The brush roller of a floor robot is pulled out by its owner to clear hair, so its drive must part without tools. This piece stays on the gearbox shaft and turns the roller. Datum: the shaft's end face, z toward the roller.

- Shaft: 7.25 mm across with flats 6 mm apart, slightly drafted, 5 mm long, with a hole for a 2.2 mm tapping screw (head 4.2 mm across, 1.8 high).
- A fixed bearing boss ends at z = −4.3.
- Roller end: a 6.1 mm square of PA6 from z = 4.0 to 9.2, with a flange behind it.
- The roller slides about 4.7 mm along its axis to come free.
- It passes a fixed hole 15.2 mm across.
- 0.18 N m at a jam, 1,100 rpm, in dust and hair.
- 50,000 a year.

I mould this in acetal, since the square slides in it at every cleaning and hardly any grease would survive the dust.

It is a plain 13 mm cylinder, 12.6 mm long, which leaves 1.1 mm all round in the fixed hole and gives hair little to catch on. It starts 0.3 mm off the bearing boss and ends 0.6 mm short of the roller's flange.

One end has a 4 mm deep seat for the flatted shaft. The other has a 6.5 mm square, 7 mm deep, which tapers inward. The 0.4 mm of play at the mouth lets the roller find it by hand, and 4.6 mm of the square engages, just less than the roller's sliding travel. About 2 mm of wall remains outside the corners.

A 1.6 mm web between the two seats takes the screw. Its head lies at the bottom of the square, about 0.6 mm clear of the roller's end.

The part in CadQuery (millimetres):

```python
"""Drive socket. Here the shaft's end face, the brief's datum, lies at z = -10.3, and the roller lies toward -z."""

import cadquery as cq

DRAFT = 1.0
SMALL_CLEAR = 2.5
SHAFT_D = 7.85
SHAFT_FLATS = 6


def double_d(d, flats):
    return cq.Sketch().circle(d / 2).rect(flats, d + 2, mode="i")


def level(z):
    return cq.Workplane("XY", origin=(0, 0, z))


socket = level(-6.3).circle(13 / 2).extrude(-12.6, taper=DRAFT)

shaft_pocket = (
    level(-6.3)
    .placeSketch(double_d(SHAFT_D - 0.5, SHAFT_FLATS + 0.1))
    .extrude(-4, taper=DRAFT)
)
square_pocket = (
    level(-18.9)
    .placeSketch(cq.Sketch().rect(6.5, 6.5).vertices().fillet(0.5))
    .extrude(7, taper=DRAFT)
)
screw_hole = level(-12).circle(SMALL_CLEAR / 2).extrude(2)

result = socket.cut(shaft_pocket).cut(square_pocket).cut(screw_hole)
```
